- Screens a 300 W, 13.56 MHz amplifier and leads one fan's air into its heat sink.
- Datum: fan centre line, case floor, inner face of the rear panel; d is the distance forward, in mm.
- Fan: 80 square, 25 deep on the rear panel, centre 49 above the floor; its leads leave at the top centre.
- Heat sink: 91 wide, 60 high, d 45 to 265, fins running forward from the fan.
- Circuit board on the sink, top 66.6 above the floor; it needs some air too.
- Four M3 standoffs end 91.6 above the floor, at x ±36, d 50 and 215.
- A coaxial plug at x +38, d 91 stands 22 over the board, its cable, 5 thick, leaving to the right and 18° towards the rear. It stays plugged in during removal.
- A socket overhangs the fan from 98 up, so the part must slide 18 forward before it lifts.
- Four more plugs sit along the board's front edge, at x -38.5 to +30, d 234 to 236; the JST XH ones stand about 10 over the board.
- Neighbours stand 49 from the centre line on both sides.
- 300 a year.

Fan, sink and board lie in one line, so a single folded channel can serve all three; the front 39 mm of the sink stays outside it. It is 96 mm wide and 224 mm long, in 2 mm aluminium. The inside width of 92 mm leaves 0.5 mm beside the sink and 6 mm beside the fan, and the 88 mm sides reach to within 6 mm of the floor, so most of the air has to go through the fins.

The rear end is open to the fan. At the front only a 22 mm lip hangs down. It ends 5 mm above the board, and this slit draws some air over the components.

The coaxial plug stays in place while the hood slides 18 mm, so the right side has a notch 36 mm wide over its full height. The notch ends only 2 mm ahead of the plug's axis, so the plug must be tightened with its cable 18° towards the rear; a cable squarely to the right would foul the edge by 0.5 mm. The slide can't be level, because the lip would hit the plugs at the board's front edge. The leads of the three plugs at x -38.5, -18 and +8 cross the path of the left side and the lip, so these are pulled first; the one at x +30 can stay. With its screws out, the hood is then tipped up 5° about its rear edge, which raises the lip by 224 × sin 5° = 19.5 mm, to about 24 mm above the board. A notch of 14 × 25 mm at the rear edge of the top passes the fan's leads.

Laser cutting handles these notches without tools. The deep sides need a gooseneck punch for the last bend. A conversion coat keeps the metal conductive at its screws.

The model, in build123d:

```python
"""Amplifier hood. Screens the amplifier and ducts the fan into the fins; the slit under its lip lets some air over the board.

Drawn upside down: the origin is the middle of the top's outer face, on the fan's centre line, 114 forward of the rear panel
and 93.6 above the case floor. +y points forward and +z down.
"""

from build123d import *

LOW = (Align.CENTER, Align.CENTER, Align.MIN)
FLIP = Rot(180, 0, 0)
DOWN = FLIP
FORE = Rot(90, 0, 0)
M3_CLEAR = 3.4
BOARD_T = 1.6
AMP_LIFT = 5
CASE_BACK = 410
T = 2
BEND = 2
FLANGE = 20
FOLD = T + BEND  # the corners between flanges stay open by this much
BASE_Z = 3
FLOOR = BASE_Z + T
REAR_Y = CASE_BACK - T
FAN_X = (-38, 154)
FAN_T = 25
SINK_H = 60
SINK_Y = 253
AMP_SHIFT = 12
AMP_HOLES = [(x, y) for y in (-72, 93, 26) for x in (-36, 36)]  # the first four carry the hood
AMP_PLUGS = {"power": (-38.5, -91), "supply": (-18, -93), "control": (8, -93), "sensor": (30, -93), "output": (38, 52)}
HOOD_W = 96
HOOD_L = 224
HOOD_DEPTH = 88
HOOD_LIP = 22
HOOD_LIFT = 25
NOTCH_W = 14
COAX_NOTCH = 36
SINK = Pos(FAN_X[0], SINK_Y, FLOOR + SINK_H)
AMP = SINK * Pos(0, AMP_SHIFT, AMP_LIFT)
HOOD = Pos(FAN_X[0], REAR_Y - T - HOOD_L / 2, AMP.position.Z + BOARD_T + HOOD_LIFT + T) * DOWN
AMP_SEATS = [SINK * Pos(x, y + AMP_SHIFT) for x, y in AMP_HOLES]
HOOD_SCREWS = [p * Pos(0, 0, AMP_LIFT + BOARD_T + HOOD_LIFT + T) for p in AMP_SEATS[:4]]


def pan(w, h, depth=FLANGE, t=T, r=BEND, **flanges):
    """A sheet of w x h outside with flanges bent up to +z. Each named side gives the flange's ends, in from the corners."""
    back = {side: t + r if side in flanges else 0 for side in ("east", "north", "west", "south")}
    with BuildPart() as sheet:
        with Locations(((back["west"] - back["east"]) / 2, (back["south"] - back["north"]) / 2)):
            Box(w - back["west"] - back["east"], h - back["south"] - back["north"], t, align=LOW)
        for side, (first, last) in flanges.items():
            turn = 90 * list(back).index(side)
            edge, length = (h / 2, w) if turn % 180 else (w / 2, h)
            with BuildSketch(Plane(Rot(0, 0, turn) * Pos(edge - t - r, first - length / 2, t + r) * FORE)):
                Circle(t + r)
                Circle(r, mode=Mode.SUBTRACT)
                Rectangle(depth, depth, align=(Align.MIN, Align.MAX), mode=Mode.INTERSECT)
                with Locations((r, 0)):
                    Rectangle(t, depth - t - r, align=Align.MIN)
            extrude(amount=first + last - length)
    return sheet.part


def own(place, spots):
    """Places in the case, as the piece that stands at place sees them."""
    return Locations(*[place.inverse() * spot for spot in spots])


def holes(place, spots, d):
    with own(place, spots):
        Hole(d / 2, depth=15)


with BuildPart() as hood:
    add(pan(HOOD_W, HOOD_L, HOOD_DEPTH, east=(0, FOLD), west=(FOLD, 0), north=(FOLD, FOLD)))
    with Locations((0, HOOD_L / 2, HOOD_LIP)):
        Box(HOOD_W, 2 * T, HOOD_DEPTH, align=LOW, mode=Mode.SUBTRACT)
    with own(HOOD, [AMP * Pos(HOOD_W / 2, AMP_PLUGS["output"][1] + COAX_NOTCH / 2 - T)]):  # the hood slides on past the coax's plug
        Box(2 * (FOLD + T), COAX_NOTCH, 2 * HOOD_DEPTH, mode=Mode.SUBTRACT)
    with Locations((0, -HOOD_L / 2)):  # for the fan's leads
        Box(NOTCH_W, 2 * FAN_T, 2 * T, mode=Mode.SUBTRACT)
    holes(HOOD, HOOD_SCREWS, M3_CLEAR)

result = hood.part
```
